Keep paper dust out of the gap between a sliding steel carriage and the wall of its U-rail. Across the travel, from the screw's axis, the wall's top is flat at z 7.5 from y 22.5 outward, and the carriage's side is at y 21.6. Along the carriage runs a slot from y 18.7 to 20.3, with its bottom at z 4.8, and a ledge at z 7 from there to the side. Over the last 7 mm at each end the slot narrows to y 19.6 above z 6. The carriage with its caps is 68 long, moves at 700 mm/s in grease, and carries a load whose underside is at z 10.5. Drag must stay low. Two go on each stage, 4,000 a year.

The section is the same from end to end, so it is an extruded NBR profile, cut at 68 mm. NBR stands the grease.

A thin lip bridges the gap. It is 0.6 thick at the tip and about 0.7 behind it, reaches out to y 24.2, and is drawn 0.2 into the rail's top, so it always presses a little. Its underside slopes down to a flat only half a millimetre wide at the tip, which keeps the drag low.

The foot holds it without glue or screws. Its barb makes it 0.25 wider than the 1.6 slot, so it is squeezed in. At the ends, where the slot narrows, the barb hooks under the overhang and the seal cannot lift. A 0.9 web joins foot and lip through the narrow part.

The top lies at z 8.5, 2 mm under the load.

The model, in CadQuery:

```python
"""Side seal, the +Y one. Origin: the middle of the carriage's length, on the screw's axis; X runs along the travel."""

import cadquery as cq

AXIS_Z = 22.5  # screw axis above the base
EDGE = 0.5  # width of the flat under the lip's tip, and the rise of its underside from there to the carriage's side
RAIL_H = 30
TIP = 0.3  # from the carriage's side out to the bend in the lip's top
BLOCK_L, BLOCK_TOP_W = 54, 37.4
BLOCK_W = 43.2
DECK_Z = 8.5
LEDGE_Z, SLOT_W, SLOT_Z = 7, 1.6, 4.8  # ledge and slot of a side seal
CAP_T = 7
SIDE_LIP_Y, SIDE_LIP_T, SIDE_LIP_PRESS = 24.2, 0.6, 0.2
WEB_W, FOOT_Z, FOOT_BARB = 0.9, 6, 0.25  # a side seal's barbed foot is squeezed in its slot, and hooks under the caps' ledges
CAP_FACE = BLOCK_L / 2 + CAP_T


def side_seal_outline():
    """(y, z) from the screw's axis: the foot lies in the slot, and the lip presses on the rail's top."""
    top, side, lip = BLOCK_TOP_W / 2, BLOCK_W / 2, RAIL_H - AXIS_Z - SIDE_LIP_PRESS
    return [(top, SLOT_Z), (top + SLOT_W - FOOT_BARB, SLOT_Z), (top + SLOT_W + FOOT_BARB, FOOT_Z), (top + WEB_W, FOOT_Z), (top + WEB_W, LEDGE_Z), (side, LEDGE_Z), (side, lip + EDGE),
            (SIDE_LIP_Y - EDGE, lip), (SIDE_LIP_Y, lip), (SIDE_LIP_Y, lip + SIDE_LIP_T), (side + TIP, DECK_Z - 0.1), (side, DECK_Z), (top, DECK_Z)]


result = cq.Workplane("YZ").polyline(side_seal_outline()).close().extrude(CAP_FACE, both=True)
```
